Datum: the axis of the wing's main tube; distances aft and up, in mm.
- One upright wall on each side of a drone's fuel bay. It ties the pod to the wing tubes.
- Tubes and sleeves pass through: 34 across at (0, 0), 16 across at (130.6, −10.3), 8 across at (−45.8, 4.3).
- A metal strap hangs from the main tube and is bonded on and held by three M3 bolts, 34, 62 and 90 below the axis.
- Cross frames, 3 thick, stand at −144 in front and +148 behind. Each has two slots for 30 high tabs, centred 165 and 45 below the axis.
- Corner blocks have 5 mm pegs at −130 and +134, 202 below the axis.
- At the tube, the hatch ledge is about 26 above the axis and the belly skin about 232 below.
- Load: about 25 kg hangs in the pod, so at 3.8 g each side carries 470 N.
- Petrol vapour and damp. 120 a year.

This is a flat part with many holes that must agree with each other, so it is laser-cut from 4 mm plywood. It still needs a varnish against petrol and damp. One cut sets both wing tubes, and with them the wing's angle to the pod.

The 470 N arrives through the strap's bond and its three bolts, so solid wood stays where they sit. Two windows of 108 × 156 mm lighten the wall, and between them a post 38 mm wide runs down under the main tube. The windows' corners are rounded to 24 mm.

Two tabs at each end, 30 mm high and as long as the frames are thick, locate the wall while the adhesive sets. Top and bottom edges follow the hatch ledge and the belly, which makes the wall about 255 mm tall at the tube. Holes for tubes and pegs are 0.1 mm over size for adhesive.

The part in OpenSCAD (millimetres):

```openscad
// Side web, lying flat: x runs aft and y up, and the main tube's axis, the brief's datum, lies at (124.0, 510.3).

$fn = 96;

GLUE = 0.07;  // bond line between a frame and its skin
PLAY = 0.1;  // of a tube, pin or tab in its hole
DRAFT = 2;
POD_SKIN = 1.4;
PLY = 3;
MID_PLY = 4;
// y, half width, underside, top and the two fullnesses
POD_ROWS = [
    [-755, 0, 318, 318, 2, 2], [-740, 33, 290, 341, 2, 2.1], [-705, 65, 272, 364, 2.1, 2.3], [-640, 101, 261, 391, 2.3, 2.7],
    [-550, 130, 258, 421, 2.7, 3.1], [-400, 153, 258, 466, 3, 3.5], [-200, 163, 258, 517, 3.5, 3.5], [30, 160, 259, 554, 4.4, 3.5],
    [200, 156, 260, 557, 4.4, 3.5], [370, 146, 263, 536, 3.8, 3.5], [500, 120, 292, 520, 3, 3], [680, 68, 364, 499, 2.4, 2.5]
];
POD_NOSE = POD_ROWS[0][0];
POD_NOSE_Z = POD_ROWS[0][2];
POD_RISE = 4.5;
LEDGE_DROP = 3.6;
FRONT_TANK_Y = -23;
REAR_TANK_Y = 272;
WINDOW_R = 12;
WEB_X = 114;
TAB = 30;
WEB_TABS_Z = [345, 465];
HANGER_BOLTS = [34, 62, 90];
TANK_Z = 296;
TANK_BLOCK = [22, 24];
BLOCK_PEG = [5, 14];
ROOT_CHORD = 380;
SPAR_AT = 0.3;
WING_INCIDENCE = 4.5;
WING = [10, 515];
POD_SLEEVE_D = 34;
REAR_JOINER_D = 16;
SPAR = [SPAR_AT * ROOT_CHORD, 4.3];
REAR_PIN = [245, 4.3];
WING_LOCK = [68, 5];
LOCK_SLEEVE = 8;

eps = 0.01;
STEPS = 16;  // facets between two points of an outline curve


// Cubic from p to q, leaving with slope m and arriving with slope n.
function hermite(p, m, q, n, t) =
    (1 + 2 * t) * pow(1 - t, 2) * p + t * pow(1 - t, 2) * m
    + t * t * (3 - 2 * t) * q + t * t * (t - 1) * n;

// Slopes of the smooth cubic spline through evenly numbered points, relaxed from a first guess m.
function spline_slopes(p, first, last, m, rounds = 40) =
    rounds == 0 ? m :
    spline_slopes(p, first, last, [
        for (i = [0 : len(p) - 1])
            i == 0 ? first :
            i == len(p) - 1 ? last :
            (3 * (p[i + 1] - p[i - 1]) - m[i - 1] - m[i + 1]) / 4
    ], rounds - 1);

function spline_at(p, m, u) =
    let (i = min(floor(u), len(p) - 2))
    hermite(p[i], m[i], p[i + 1], m[i + 1], u - i);

// Points of a free-ended spline; each end slope is that of the cubic through the four nearest points.
function spline(p) =
    let (
        e = len(p) - 1,
        first = (-11 * p[0] + 18 * p[1] - 9 * p[2] + 2 * p[3]) / 6,
        last = (11 * p[e] - 18 * p[e - 1] + 9 * p[e - 2] - 2 * p[e - 3]) / 6,
        m = spline_slopes(p, first, last, [for (q = p) first])
    )
    [for (i = [0 : e * STEPS]) spline_at(p, m, i / STEPS)];

// The row at y, on curves that never overshoot the given rows and close in a round nose.
function blend(rows, y) =
    let (
        e = len(rows) - 1,
        knots = [for (r = rows) sqrt(r[0] - rows[0][0])],
        s = sqrt(max(y - rows[0][0], 0)),
        k = min(len([for (v = knots) if (s >= v) v]), e) - 1,
        h = knots[k + 1] - knots[k],
        t = (s - knots[k]) / h
    )
    [
        for (c = [1 : len(rows[0]) - 1])
            let (
                rates = [for (i = [0 : e - 1]) (rows[i + 1][c] - rows[i][c]) / (knots[i + 1] - knots[i])],
                slopes = [
                    for (i = [0 : e])
                        i == 0 ? rates[0] :
                        i == e ? rates[e - 1] :
                        rates[i - 1] * rates[i] > 0 ? 2 * rates[i - 1] * rates[i] / (rates[i - 1] + rates[i]) : 0
                ]
            )
            hermite(rows[k][c], h * slopes[k], rows[k + 1][c], h * slopes[k + 1], t)
    ];

function pod_seam(y) = POD_NOSE_Z + (y - POD_NOSE) * tan(POD_RISE);

// the inside is a little fuller than the outside, so that the wall is even round the shoulder
function fullness(n, half, high, inset) =
    1 / (1 / n - inset * (1 - pow(2, 1 / n - 0.5)) / ln(2) / max((half + high) / 2, 10));

// Half width, seam, underside, top and the two fullnesses at y, measured inset inside the skin.
function hull_row(rows, y, inset) =
    let (
        near = [for (k = [-12 : 12]) [blend(rows, y + inset * sin(k * 7.5)), inset * cos(k * 7.5)]],
        seam = pod_seam(y),
        half = min([for (n = near) n[0][0] - n[1]]),
        low = max([for (n = near) n[0][1] + n[1]]),
        top = min([for (n = near) n[0][2] - n[1]]),
        row = blend(rows, y)
    )
    [half, seam, low, top, fullness(row[3], half, top - seam, inset), fullness(row[4], half, seam - low, inset)];

// Half of a section, from +x over the top (up = 1) or under the belly (-1) to -x: its points and slopes.
function arch(row, up) =
    let (
        half = row[0],
        seam = row[1],
        high = (up > 0 ? row[3] : row[2]) - seam,
        n = up > 0 ? row[4] : row[5],
        lean = min(tan(DRAFT) * abs(high), half / 4),
        points = [
            for (k = [0 : 16])
                let (
                    c = cos(k * 180 / 16),
                    s = abs(sin(k * 180 / 16)),
                    r = pow(pow(abs(c), n) + pow(s, n), -1 / n)
                )
                [(half - lean * r * s) * r * c, seam + high * r * s]
        ],
        first = [-lean, high] * PI / 16,
        last = [-lean, -high] * PI / 16
    )
    [points, spline_slopes(points, first, last, [for (p = points) first])];

// Where an arch crosses x, by halving the stretch from a to b.
function arch_at(edge, x, a = 0, b = 16, rounds = 30) =
    let (mid = (a + b) / 2)
    rounds == 0 ? spline_at(edge[0], edge[1], a) :
    spline_at(edge[0], edge[1], mid)[0] > x ? arch_at(edge, x, mid, b, rounds - 1) :
    arch_at(edge, x, a, mid, rounds - 1);

// The height of the skin over or under x, y.
function hull_z(rows, x, y, up, inset) = arch_at(arch(hull_row(rows, y, inset), up), x)[1];

// y and z of a point of the wing's section.
function in_section(at) = WING + [
    at[0] * cos(WING_INCIDENCE) + at[1] * sin(WING_INCIDENCE),
    at[1] * cos(WING_INCIDENCE) - at[0] * sin(WING_INCIDENCE)
];


y0 = FRONT_TANK_Y + PLY;
y1 = REAR_TANK_Y;
stations = [for (k = [0 : 6]) y0 + (y1 - y0) * k / 6];
crown = spline([for (y = stations) [y, hull_z(POD_ROWS, WEB_X + MID_PLY, y, 1, POD_SKIN + LEDGE_DROP) - 1]]);
sill = spline([for (y = stations) [y, hull_z(POD_ROWS, WEB_X + MID_PLY, y, -1, POD_SKIN + GLUE)]]);

module blank() {
    polygon(concat(sill, [for (i = [len(crown) - 1 : -1 : 0]) crown[i]]));
    // each strip ends in a tab fore and aft
    for (z = WEB_TABS_Z)
        translate([y0 - PLY, z - TAB / 2])
            square([y1 - y0 + 2 * PLY, TAB]);
}

module window() {
    offset(r = 2 * WINDOW_R)
        square([108 - 4 * WINDOW_R, 156 - 4 * WINDOW_R], center = true);
}

module outline() {
    difference() {
        blank();
        for (hole = [[SPAR, POD_SLEEVE_D], [REAR_PIN, REAR_JOINER_D], [WING_LOCK, LOCK_SLEEVE]])
            translate(in_section(hole[0]))
                circle(d = hole[1] + PLAY);
        for (drop = HANGER_BOLTS)
            translate(in_section(SPAR) - [0, drop])
                circle(r = 1.55);
        for (y = [y0 + BLOCK_PEG[1], y1 - BLOCK_PEG[1]])
            translate([y, TANK_Z + TANK_BLOCK[1] / 2])
                circle(d = BLOCK_PEG[0] + PLAY);
        for (at = [[52, 382], [198, 382]])
            translate(at)
                window();
    }
}

linear_extrude(height = MID_PLY)
    outline();
```
